This part carries a machine's electrical and pneumatic devices, about 18 kg. Coordinates (x, z) are in mm, in one upright plane.

- Six posts of anodised aluminium with M10 threads: x = −330, 280, 820 at z = 1110 and 1540.
- Mounting rail, M5 screws: x = −320, 130, 580 at z = 1620.
- Two cable ducts, M5: x = −250, 150, 550 at z = 1480 and 1160.
- Devices, two M5 screws each:
  - x = −237.5, −137.5, 212.5, 312.5: z = 1232, 1408
  - 462.5: 1227, 1413
  - −37.5: 1247, 1393
  - 87.5: 1252, 1388
  - 680, 810: 1237, 1423
  - 660, 720: 1562, 1658
  - 810: 1597, 1683
- Devices are fitted and changed from one side only.
- Devices earth through their seats, so the surface must conduct.
- Room: x −400 to 900, z 1050 to 1750.
- Ten a year.

Screws must hold from one side, so each device hole is threaded in the panel itself. That sets the thickness: 5 mm gives six turns of an M5 thread. I use flat S235, laser cut and tapped in a jig. Zinc plating protects it and, unlike paint, conducts under the device feet.

The plate is 1250 × 620 mm, from x = −370 to 880 and z = 1085 to 1705. That takes in every listed screw and stays inside the room given. It weighs 1250 × 620 × 5 × 7.85 × 10⁻⁶ = 30 kg, so posts and screws carry about 48 kg with the devices.

Six 11 mm holes clear the M10 screws into the posts. There are 33 M5 threads: three for the rail, six for the ducts and 24 for devices. Corners have an 8 mm radius for handling.

The devices earth into the panel, but the anodised posts can't be relied on to earth the panel itself. Without an earth screw of its own, a fault in one device could make the whole plate live. So it has one more thread, M6 at x = 620, z = 1540, for a lead from the earth terminal; that spot is clear of rail, ducts and devices. I ask the wiring's designer for this lead, with a conductor as large as the supply's phases.

The model, in CadQuery:

```python
"""Control panel."""

import cadquery as cq

PANEL_POSTS = [(x, y) for x in (-330, 280, 820) for y in (1110, 1540)]
CONTROL_T = 5
CONTROL_X, CONTROL_Z = (-370, 880), (1085, 1705)
PANEL_EARTH = (620, 1540)  # screw of the panel's own earth lead
DIN_Z, DIN_X, SIGNAL_DUCT_Z, DRIVES_Z, POWER_DUCT_Z = 1620, (-340, 600), 1480, 1320, 1160
DUCT_X, DUCT_SCREWS, DIN_SCREWS = (-300, 600), (-400, 0, 400), (-450, 0, 450)
WALL_DEVICES = {"Reel servo drive": [(-237.5, DRIVES_Z), (212.5, DRIVES_Z)], "Roller servo drive": [(-137.5, DRIVES_Z), (312.5, DRIVES_Z)], "Mains filter": [(462.5, DRIVES_Z)],
                "Static bar supply": [(-37.5, DRIVES_Z)], "Ozone monitor": [(87.5, DRIVES_Z)], "Valve terminal": [(680, 1330)], "Air service unit": [(810, 1330)],
                "Dancer regulator": [(660, 1610), (720, 1610)], "Mass flow controller": [(810, 1640)]}
DEVICE = {"PLC": (125, 100, 75), "Load cell amplifier": (22.5, 100, 110), "Stepper driver": (45, 100, 95), "Safety controller": (67.5, 100, 115), "Power supply": (80, 124, 120),
          "Contactor": (45, 85, 95), "Breaker": (54, 85, 70), "Terminal block": (70, 60, 45), "Reel servo drive": (65, 160, 180), "Roller servo drive": (50, 160, 150),
          "Mains filter": (55, 170, 85), "Static bar supply": (70, 130, 70), "Ozone monitor": (90, 120, 55), "Valve terminal": (90, 170, 65), "Air service unit": (60, 170, 70),
          "Dancer regulator": (45, 80, 55), "Mass flow controller": (70, 70, 90), "End clamp": (10, 50, 35)}  # wide, high, deep
CLEAR = {4: 4.5, 5: 5.5, 6: 6.6, 8: 9, 10: 11, 12: 13.5}  # ISO 273, medium


def shifted(points, by):
    return [(x + by[0], y + by[1]) for x, y in points]


def device_screws(name):
    return [(0, k * (DEVICE[name][1] / 2 + 8)) for k in (-1, 1)]


def make_control_panel():
    """x is the listed x, and y the listed z. The posts meet the face at z = 0; the devices stand on the other face, at z = -5."""
    rail_screws = [(sum(DIN_X) / 2 + x, DIN_Z) for x in DIN_SCREWS] + [(sum(DUCT_X) / 2 + x, z) for x in DUCT_SCREWS for z in (SIGNAL_DUCT_Z, POWER_DUCT_Z)]
    wall_screws = [p for name, spots in WALL_DEVICES.items() for at in spots for p in shifted(device_screws(name), at)]
    return (
        cq.Workplane("XY")
        .center(sum(CONTROL_X) / 2, sum(CONTROL_Z) / 2)
        .rect(CONTROL_X[1] - CONTROL_X[0], CONTROL_Z[1] - CONTROL_Z[0])
        .extrude(-CONTROL_T)
        .edges("|Z")
        .fillet(8)
        .faces(">Z")
        .workplane(origin=(0, 0, 0))
        .pushPoints(PANEL_POSTS)
        .hole(CLEAR[10])
        .pushPoints([PANEL_EARTH])
        .hole(6)  # M6
        .pushPoints(rail_screws + wall_screws)
        .hole(5)
    )


result = make_control_panel()
```
